A rod hangs from a lifting link and slides through a block, and rubber buffers on the rod hit the block at both ends of travel. Design the block.

- The rod is 15.9 mm in diameter and runs in a bush 16 × 18 × 20 mm pressed into the block.
- The buffers are 48 mm in diameter and arrive from both sides, square to the rod. Their stopping faces are 30 mm apart.
- The rod leans as the link swings, so the block must turn freely about an axis square to the rod.
- It turns in two 20 mm holes, one in each of two steel walls with just over 50 mm between them. The walls are 9.5 and 9.4 mm thick.
- Load: up to 14 kN along the rod, from either buffer.
- No lubrication; dusty hall. One per machine, 150 machines a year.

The block is a short shaft with a hole across it, so it is turned from bar, trunnions and body in one setting. Then two flats are milled and the cross hole is reamed to 18 mm for the bush.

The body is 57.15 mm in diameter and 50 mm long. Flats 15 mm each side of the axis are then 48.6 mm wide, just enough to seat a whole 48 mm buffer.

The trunnions are 19.92 mm in diameter and 9 mm long. Each takes 7 kN: about 22 N/mm² in shear and 40 N/mm² in bending at its root. The body beside the cross hole stays under 50 N/mm², so mild steel S235 is enough. Zinc plating keeps rust out of the slow-turning joint.

CAD program (build123d, mm):

```python
"""Stop swivel."""

from build123d import *

SWIVEL_D = 57.15
SWIVEL_FLAT = 15
SWIVEL_HALF = 25
SWIVEL_PIN = 20
SWIVEL_BUSH = (16, 18, 20)  # bore, outside, length
STOP_SWIVEL = [(0, -SWIVEL_HALF - 9), (SWIVEL_PIN - 0.08, -SWIVEL_HALF - 9, 0.8), (SWIVEL_PIN - 0.08, -SWIVEL_HALF), (SWIVEL_D, -SWIVEL_HALF, 0.5),
               (SWIVEL_D, SWIVEL_HALF, 0.5), (SWIVEL_PIN - 0.08, SWIVEL_HALF), (SWIVEL_PIN - 0.08, SWIVEL_HALF + 9, 0.8), (0, SWIVEL_HALF + 9)]
X = Vector(1, 0, 0)
Y = Vector(0, 1, 0)
UP, DOWN = (Align.CENTER, Align.CENTER, Align.MIN), (Align.CENTER, Align.CENTER, Align.MAX)


def facing(point, way, x=None):
    """A place at point whose z runs along way."""
    return Location(Plane(origin=point, x_dir=x, z_dir=way))


def outline(corners, plane=Plane.XY):
    """A sketch through corners (x, y) or (x, y, radius)."""
    with BuildSketch(plane) as sketch:
        Polygon(*[c[:2] for c in corners], align=None)
        for x, y, *radius in corners:
            if radius:
                fillet(sketch.vertices().sort_by_distance((x, y, 0))[0], radius[0])
    return sketch.sketch


def broken(profile):
    """A turned profile as (radius, z), with its chamfers worked in."""
    corners, points = [Vector(d / 2, z) for d, z, *_ in profile], []
    for k, (corner, (_, _, *size)) in enumerate(zip(corners, profile)):
        neighbours = (corners[k - 1], corners[(k + 1) % len(corners)])
        points += [corner + (other - corner).normalized() * size[0] for other in neighbours] if size else [corner]
    return [(p.X, p.Y) for p in points]


def half_section(profile):
    return outline(broken(profile), Plane.XZ)


def drill(places, d, depth=None):
    """Through holes, or with a depth, holes that run from each place against its z."""
    with Locations(*places):
        if depth:
            Cylinder(d / 2, depth, align=DOWN, mode=Mode.SUBTRACT)
        else:
            Hole(d / 2)


with BuildPart() as swivel:
    revolve(half_section(STOP_SWIVEL))
    with Locations(*[facing(side * SWIVEL_FLAT * X, side * X, Y) for side in (1, -1)]):
        Box(SWIVEL_D, 2 * SWIVEL_D, SWIVEL_D / 2, align=UP, mode=Mode.SUBTRACT)  # flats for the buffers
    drill([facing((0, 0, 0), X)], SWIVEL_BUSH[1])

result = swivel.part
```
